- Links a leg's upright post to a side plate that carries one end of the footrest on a ride-on robot.
- Post: 50 × 50 × 3 mm square steel tube. Its inner face is the datum.
- Side plate: 6 mm steel, parallel to that face, 71 mm away. Near the post it is 64 mm high, centred on the part's axis.
- Load: a 115 kg person at the footrest's front edge, 1,130 N acting 485 mm ahead of the part's axis. Assume that all of it comes to one leg, and ignore other plates that help.
- Hidden inside a leg shell; damp.
- 400 needed a year.

Because the person stands 485 mm ahead of its axis, this short link is mainly twisted: 1,130 × 0.485 = 548 N m. That calls for a closed section. A 50 × 50 × 3 square tube sees 548,000 / (2 × 47² × 3) = 41 MPa in shear. A 50 × 6 flat bar would see over 900 MPa and fail. Bending over the 71 mm length adds only about 10 MPa.

S235 is ample and welds easily. The tube has the post's own section, so it is as wide as the post. The post's corners are rounded to 6 mm, so only the upper and lower walls touch its face, over the 38 mm flat. The front and rear walls stand off the rounded corners, by 0.8 mm at their inside and 6 mm at their outside. They carry the twist too, so both gaps are filled with weld, at least as thick as the 3 mm wall. At the other end, the 50 mm height leaves 7 mm of the side plate above and below for a weld all round.

Both neighbours are parallel, so it is simply sawn square to 71 mm, without holes, and powder-coated with the leg.

The model, in CadQuery:

```python
"""Knee stub. z = 0 is the post's inner face; the z axis runs level from there to the side plate."""

import cadquery as cq

POST = 50
POST_WALL = 3
KNEE_STAY_X = 96


def square_tube(length, size, wall):
    """Tube along z."""
    bore = size - 2 * wall
    outside = cq.Workplane("XY").rect(size, size).extrude(length).edges("|Z").fillet(2 * wall)
    inside = cq.Workplane("XY").rect(bore, bore).extrude(length).edges("|Z").fillet(wall)
    return outside.cut(inside)


result = square_tube(KNEE_STAY_X - POST / 2, size=POST, wall=POST_WALL)
```
